- Last gear of a camera's tilt drive. It must turn the camera, but slip on its shaft when somebody forces the camera round.
- Datum: the shaft's shoulder, z outward.
- Shaft: 7.95 mm with a flat, 2.6 mm long, M4 screw in its end; the screw's head comes down on the shaft's end face.
- A steel plate, 20 mm across and 0.8 mm thick, is keyed to the shaft and lies on the shoulder.
- A disc spring, 16 x 8.2 x 0.9 mm, free height 1.25, sits under the screw's head. Fitted in 0.27 mm less than its free height, it gives 800 N, since the plate bends a little too.
- Mate: module 0.5, 64 teeth, 29.5 mm away, teeth from z 0 to 2.6.
- Drive peak 0.75 N m; slip wanted between 0.8 and 1 N m. Travel ±90°.
- Room: 29.2 mm diameter, z up to 3. Greased, in dry gas.
- 150 a year.

Plate, gear and spring have to share 2.6 mm of shaft, so the clutch goes inside the gear. The centre distance gives 54 teeth. I turn a recess in each face: 20.4 mm across and 0.8 mm deep for the plate, 16.4 mm across and 0.98 mm deep for the spring. A web of 0.82 mm stays between them.

The second depth sets the clutch. It leaves 0.98 mm for the spring's free 1.25 mm. The plate's bending takes up a little of those 0.27 mm, and the spring gives 800 N. The web slips on the plate at about 8 mm radius and the spring under the screw's head at about 4 mm, so greased at a friction of 0.09 it lets go at 0.09 x 800 x (8 + 4) = 0.86 N m. Grease varies, so the slip has to be tested.

Brass rubs well on steel. At 1 N m the teeth carry 74 N, about 140 MPa at the root. The bore is a plain reamed 8 mm, because the gear must be able to turn past the shaft's flat.

The part in build123d (millimetres):

```python
"""Tilt gear."""

import math
from typing import NamedTuple
from build123d import *

UP = (0, 0, 1)
DOWN = (0, 0, -1)
FINE_MODULE = 0.5
TILT_TEETH = 54
TILT_SPRING, TILT_SQUEEZE = (8.2, 16, 0.9, 1.25), 0.27  # DIN 2093 A 16; 800 N as fitted, where the clutch plate gives a little too
TILT_GEAR_W = 2.6
CLUTCH_PLATE_D = 20
CLUTCH_PLATE_T = 0.8
TRUNNION_GEAR = (8, 7.2)


class Holes(NamedTuple):
    """Like holes whose mouths lie at the points `at` and face `out`. Threads are drawn at their major diameter."""

    name: str
    out: tuple
    at: list
    d: float
    depth: float
    kind: str = "drilled"  # or reamed, bored, milled, tapped
    through: bool = False
    flat: bool = False  # the floor is too thin for a drill's point
    pitch: float = 0
    thread: float = 0
    head_d: float = 0
    head_depth: float = 0
    sink: float = 0  # diameter of a countersink or lead-in

    @property
    def core(self):
        return round((self.d - self.pitch) * 20) / 20 if self.pitch else self.d


def drill(*groups):
    """Cuts the holes from the part that is being built."""
    for h in groups:
        rim = [(h.head_d, 0), (h.head_d, -h.head_depth), (h.d, -h.head_depth)] if h.head_d else [(h.sink, 0), (h.d, (h.d - h.sink) / 2)] if h.sink else [(h.d, 0)]
        core = [(h.d, -h.thread), (h.core, -h.thread), (h.core, -h.depth)] if h.pitch and not h.through else [(h.d, -h.depth)]
        tool = Solid.revolve(section((0, 0), *rim, *core, (0, -h.depth)).face(), 360, Axis.Z)
        with Locations(*[Plane(p, z_dir=h.out) for p in h.at]):
            add(tool, mode=Mode.SUBTRACT)


def section(*points):
    """Half section of a round piece about Z, from (diameter, z) points."""
    with BuildSketch(Plane.XZ) as half:
        Polygon(*[(d / 2, z) for d, z in points], align=None)
    return half.sketch


def flank(module, teeth, backlash):
    """Three (radius, half angle) points of a 20 degree involute flank, from its foot to its tip."""
    pitch_r, pressure = module * teeth / 2, math.radians(20)
    base_r, involute = pitch_r * math.cos(pressure), lambda a: math.tan(a) - a
    foot, tip = max(base_r, pitch_r - 1.25 * module), pitch_r + module
    half = (math.pi * module / 2 - backlash) / (2 * pitch_r) + involute(pressure)
    return [(r, half - involute(math.acos(base_r / r))) for r in (foot, 0.6 * foot + 0.4 * tip, tip)]


def tooth(module, teeth, backlash):
    """One tooth on +X, reaching a little under its root circle."""
    points = flank(module, teeth, backlash)
    root = (module * (teeth / 2 - 1.5), points[0][1])
    upper = [(r * math.cos(a), r * math.sin(a)) for r, a in (root, *points)]
    lower = [(x, -y) for x, y in upper]
    with BuildSketch() as plan:
        with BuildLine():
            Polyline(upper[1], upper[0], lower[0], lower[1])
            ThreePointArc(lower[1:])
            ThreePointArc(lower[3], (points[2][0], 0), upper[3])
            ThreePointArc(upper[:0:-1])
        make_face()
    return plan.sketch


def backlash(module):
    return 0.08 * module


def spur(module, teeth):
    one = tooth(module, teeth, backlash(module))
    with BuildSketch() as plan:
        Circle(module * (teeth / 2 - 1.25))
        with PolarLocations(0, teeth):
            add(one)
    return plan.sketch


TILT_WEB = (CLUTCH_PLATE_T, TILT_GEAR_W - TILT_SPRING[3] + TILT_SQUEEZE)  # between the clutch plate and the disc spring
TILT_GEAR_HOLES = [
    Holes("clutch plate", DOWN, [(0, 0, 0)], CLUTCH_PLATE_D + 0.4, TILT_WEB[0], "bored"),
    Holes("disc spring", UP, [(0, 0, TILT_GEAR_W)], TILT_SPRING[1] + 0.4, TILT_GEAR_W - TILT_WEB[1], "bored"),
    Holes("trunnion", UP, [(0, 0, TILT_GEAR_W)], TRUNNION_GEAR[0], TILT_GEAR_W, "reamed", through=True),
]

with BuildPart() as gear:
    extrude(spur(FINE_MODULE, TILT_TEETH), amount=TILT_GEAR_W)
    drill(*TILT_GEAR_HOLES)

result = gear.part
```
